Design the fixed back wall of a machine cabinet that holds valves and electrics. It fills an opening 800 mm wide and 494.6 mm high between 40 mm square steel tubes with 4 mm outer corner radius, and its face lies flush with theirs.

Positions are from the opening's middle, seen from behind. A 120 mm square fan sits inside at (230, 110), with M4 threads on a 105 mm square; no finger may reach its blades. The mains switch, standard 22.3 mm hole, is at (-280, 130). An M16 cable gland is at (-280, -190). The wall never comes off, and it is coated together with the frame. It carries only these units. Twenty a year, indoors.

A wall that never comes off can be welded in, which saves screws and a seal. It is a tray of 1.52 mm DC01, laser-cut and folded, with 15 mm flanges on all four sides to stiffen it. At 797 x 491.6 mm it leaves 1.5 mm all round, so it drops into a welded frame that isn't quite true.

Three lugs, 10 mm wide, at top and three at bottom bridge that gap. They reach 0.86 mm past the opening, onto the tubes' rounded corners, and take short stitch welds.

The fan's guard is cut from the sheet itself: thirteen slots, 5 mm wide, with 3 mm bars between them. A finger can't pass, and about 60 % of the 114 mm circle stays open. Four 4.5 mm holes take the fan's screws. The switch has its 22.3 mm hole and the gland one of 16.3.

The part in build123d (millimetres):

```python
"""Rear panel."""

from collections import namedtuple
from functools import cache
from math import radians, sqrt, tan
from build123d import *

UP, DOWN, LEFT, RIGHT, FORE, AFT = (0, 0, 1), (0, 0, -1), (-1, 0, 0), (1, 0, 0), (0, -1, 0), (0, 1, 0)
CUT = Mode.SUBTRACT
GA16 = 1.52
PLATE_10 = 9.53
PLATE_16 = 15.88
PITCH = {3: 0.5, 4: 0.7, 5: 0.8, 6: 1, 8: 1.25, 10: 1.5, 12: 1.75, 16: 2}
CLEARANCE = {3: 3.4, 4: 4.5, 5: 5.5, 6: 6.6, 8: 9, 10: 11, 12: 13.5}
COUNTERBORE = {4: 8, 5: 10, 6: 11, 8: 15, 10: 18}
DRILL_POINT = 118


def grid(xs, ys):
    return [(x, y) for x in xs for y in ys]


def pair(half, middle=0):
    return (middle - half, middle + half)


def shifted(points, *origins):
    return [(x + dx, y + dy) for dx, dy in origins for x, y in points]


def level(z, points):
    return [(x, y, z) for x, y in points]


CABINET_W = 880
CABINET_Z = 100
TABLE_Z = 700
TUBE = 40
FRAME_TOP, FRAME_BOTTOM = TABLE_Z - PLATE_16, CABINET_Z + PLATE_10
LEG_H = FRAME_TOP - FRAME_BOTTOM
BAY_W = CABINET_W - 2 * TUBE
BAY_H = LEG_H - 2 * TUBE
PANEL_FLANGE, PANEL_GAP = 15, 1.5
STITCH_XS, STITCH_W, STITCH_NOTCH, STITCH_REACH = (-200, 0, 200), 10, 14, 0.86  # lugs lie on the rails' round corners, are filed to fit and take the stitch welds
VENT = (70, 5)
FAN_AT, FAN, FAN_SCREWS = (230, 110), 120, grid(pair(52.5), pair(52.5))  # 120 mm fan, holes 105 square
ISOLATOR_AT, GLAND_AT = (-280, 130), (-280, -190)
BUTTON_HOLE = 22.3
Holes = namedtuple("Holes", "kind d at depth way blind head sunk cone", defaults=(DOWN, False, 0, 0, 0))


def clear(size, at, depth, way=DOWN, sunk=0):
    return Holes("drill", CLEARANCE[size], at, depth, way, False, COUNTERBORE[size] if sunk else 0, sunk)


def pilot(holes):
    """Diameter and full depth of the drill that goes before a tap or a reamer."""
    if holes.kind == "tap":
        return round(holes.d - PITCH[holes.d] + 0.01, 1), holes.depth + 3 * PITCH[holes.d] * holes.blind
    if holes.kind == "ream":
        return round(holes.d - (0.2 if holes.d < 13 else 0.5), 1), holes.depth + 2 * holes.blind
    return holes.d, holes.depth


CENTRE = [(0, 0)]
FAN_HOLES = clear(4, level(0, shifted(FAN_SCREWS, FAN_AT)), GA16)


def block(xs, ys, zs, mode=Mode.ADD):
    with Locations((min(xs), min(ys), min(zs))):
        Box(*(abs(b - a) for a, b in (xs, ys, zs)), align=Align.MIN, mode=mode)


def boss(d, length, at=(0, 0, 0), way=UP, mode=Mode.ADD, to=None):
    """A cylinder, or a cone that ends at the diameter 'to'."""
    with Locations(Plane(origin=at, z_dir=way)):
        if to is None:
            Cylinder(d / 2, length, align=(Align.CENTER, Align.CENTER, Align.MIN), mode=mode)
        else:
            Cone(d / 2, to / 2, length, align=(Align.CENTER, Align.CENTER, Align.MIN), mode=mode)


def pad(width, height, zs, radius=0, at=CENTRE, mode=Mode.ADD):
    with BuildSketch(Plane.XY.offset(zs[0])) as outline:
        with Locations(*at):
            RectangleRounded(width, height, radius) if radius else Rectangle(width, height)
    extrude(outline.sketch, zs[1] - zs[0], mode=mode)


def drill(*groups):
    for holes in groups:
        core, reach = pilot(holes)
        for at in holes.at:
            boss(holes.d, holes.depth, at, holes.way, CUT)
            if holes.sunk:
                boss(holes.head, holes.sunk, at, holes.way, CUT)
            if holes.cone:
                boss(holes.cone, holes.cone / 2, at, holes.way, CUT, to=0)
            if holes.blind:
                boss(core, reach, at, holes.way, CUT)
                boss(core, core / 2 / tan(radians(DRILL_POINT / 2)), Vector(at) + Vector(holes.way) * reach, holes.way, CUT, to=0)


def folded(width, height, depth, t, edges=(LEFT, RIGHT, FORE, AFT)):
    """A sheet with its outer face on z = 0 and flanges folded down at the edges named; the inside radius is one thickness."""
    def span(low, high, size, inset):
        return (-size / 2 + inset * (low in edges), size / 2 - inset * (high in edges))

    flat = span(LEFT, RIGHT, width, 2 * t), span(FORE, AFT, height, 2 * t)
    walls = span(LEFT, RIGHT, width, t + 0.2), span(FORE, AFT, height, t + 0.2)
    block(*flat, (-t, 0))
    for edge in edges:
        across = 0 if edge[0] else 1
        out = (width, height)[across] / 2
        with BuildSketch(Plane(origin=Vector(edge) * (out - 2 * t) + Vector(0, 0, -2 * t), x_dir=edge, z_dir=Vector(edge).cross(Vector(UP)))) as bend:
            Circle(2 * t)
            Circle(t, mode=CUT)
            Rectangle(2 * t, 2 * t, align=Align.MIN, mode=Mode.INTERSECT)
        extrude(bend.sketch, flat[1 - across][1], both=True)
        wall = (edge[across] * (out - t), edge[across] * out)
        block(*((walls[0], wall) if across else (wall, walls[1])), (-depth, -2 * t))


def welded_tray():
    folded(BAY_W - 2 * PANEL_GAP, BAY_H - 2 * PANEL_GAP, PANEL_FLANGE, GA16)
    pad(STITCH_NOTCH, 2 * (PANEL_GAP + 2 * GA16), (-PANEL_FLANGE, 0), at=grid(STITCH_XS, pair(BAY_H / 2)), mode=CUT)
    pad(STITCH_W, BAY_H + 2 * STITCH_REACH, (-GA16, 0), at=grid(STITCH_XS, [0]))


@cache
def make_rear_panel():
    with BuildPart() as piece:
        welded_tray()
        with BuildSketch():
            for y in range(-48, 49, 8):  # finger guard of the fan
                with Locations((FAN_AT[0], FAN_AT[1] + y)):
                    SlotOverall(round(2 * sqrt((FAN / 2 - 3) ** 2 - y ** 2)), VENT[1])
            with Locations(ISOLATOR_AT):
                Circle(BUTTON_HOLE / 2)
            with Locations(GLAND_AT):
                Circle(16.3 / 2)
        extrude(amount=-GA16, mode=CUT)
        drill(FAN_HOLES)
    return piece.part


result = make_rear_panel()
```
